Job: pass a belt's torque to the end of a scrubbing roller at 800 rpm. Positions are measured outward from the end face of the roller's hood; the roller is on the negative side.

- Drive dog, from −17 to −1 mm: 8 mm bore with two flats 6 mm apart, pushed on from the roller's side and held by an M4 × 10 screw and washer.
- Lip seal for a 10 mm shaft, 0 to 4 mm.
- Bearings 6000 (10 × 26 × 8), at 5 to 13 mm and 26 to 34 mm.
- Toothed pulley between them, 14 to 26 mm: 10 mm bore, keyway for a 3 × 3 × 10 key.
- Torque 1.1 N m steady, 2.4 N m at peak.
- The roller's end also rests on the dog: 50 N across the shaft, at −9 mm.
- The dog's end runs in dirty water with detergent.
- Yearly need: 2,000.

One end of this shaft is always wet and a seal runs beside it, so it is 303 stainless. It is turned from bar in two set-ups, then the flats and keyseat are milled.

The stack of neighbours fixes the length at 51 mm. A collar, 13 mm in diameter and 1 mm wide, fills the gap between the first bearing and the pulley and gives both a shoulder. Seal, bearings and pulley all sit on 10 mm, and go on from either end. A sharp edge at the step from 8 to 10 mm would cut the seal's lip as it slides over. This edge therefore has a smooth chamfer, 1 mm long at 30° to the axis: it starts at 8.8 mm in diameter, and ends where the seal begins. Below it, 0.4 mm of the step is left all round, and 1.4 mm at the flats, to stop the dog.

The dog's seat is 8 mm with flats 6 mm apart over 16 mm, and an M4 thread in its end holds the dog. Counted as a 6 mm tube with a 4 mm bore, this weakest section sees 71 MPa of shear at 2.4 N m and 50 × 8 / 17 = 24 MPa of bending.

The keyseat is 10 mm long and centred under the pulley. Its floor is 3.2 mm from the axis.

The model, in FreeCAD:

```python
"""Spindle. From the dog's end along z: dog seat with two flats, seal and bearing, collar, pulley and bearing."""

import math
import FreeCAD as App
import Part
from FreeCAD import Vector

SPINDLE_STEPS = ((8, 16), (10, 30), (13, 31), (10, 51))
SPINDLE_FLAT, KEY_FLOOR, KEY, KEY_AT = 3, 3.2, (3, 10), 37  # distances from the axis; key width and length
SEAL_LEAD = (1, 30)  # the smooth chamfer that spares the seal's lip: length, degrees to the axis
SIDES = (-1, 1)
Z = Vector(0, 0, 1)


def stepped(sizes, lead=0.5):
    """The half profile of a shaft from its (diameter, up to) steps, with a lead-in at each end."""
    points, z = [(0, 0), (sizes[0][0] / 2 - lead, 0)], lead
    for d, end in sizes:
        points += [(d / 2, z), (d / 2, end)]
        z = end
    return [*points[:-1], (d / 2, z - lead), (d / 2 - lead, z), (0, z)]


def turned(profile):
    """A profile of (radius, height) revolved about the z axis."""
    points = [Vector(r, 0, z) for r, z in profile]
    face = Part.Face(Part.makePolygon(points + points[:1]))
    return face.revolve(Vector(0, 0, 0), Z, 360)


def hole(d, depth):
    """A blind hole from the origin up along z, with the drill's cone."""
    return turned([(0, 0), (d / 2, 0), (d / 2, depth), (0, depth + 0.3 * d)])


def keyway(x0, x1, width, length, z):
    """A round-ended slot along z, centred at height z and extruded from x0 to x1."""
    r = width / 2
    low, high = z - length / 2, z + length / 2
    a, b = Vector(x0, -r, low + r), Vector(x0, r, low + r)
    c, d = Vector(x0, r, high - r), Vector(x0, -r, high - r)
    wire = Part.Wire([
        Part.Arc(a, Vector(x0, 0, low), b).toShape(),
        Part.LineSegment(b, c).toShape(),
        Part.Arc(c, Vector(x0, 0, high), d).toShape(),
        Part.LineSegment(d, a).toShape(),
    ])
    return Part.Face(wire).extrude(Vector(x1 - x0, 0, 0))


profile, (length, angle) = stepped(SPINDLE_STEPS, 0.4), SEAL_LEAD
r, foot = SPINDLE_STEPS[1][0] / 2, SPINDLE_STEPS[0][1]
edge = profile.index((r, foot))
profile[edge:edge + 1] = [(r - length * math.tan(math.radians(angle)), foot), (r, foot + length)]
spindle = turned(profile)
spindle = spindle.cut(hole(4, 13))
for side in SIDES:
    x0, x1 = sorted((side * SPINDLE_FLAT, side * 6))
    spindle = spindle.cut(Part.makeBox(x1 - x0, 10, SPINDLE_STEPS[0][1], Vector(x0, -5, 0)))
spindle = spindle.cut(keyway(KEY_FLOOR, 6, KEY[0], KEY[1], KEY_AT))

result = spindle.removeSplitter()
Part.show(result)
```
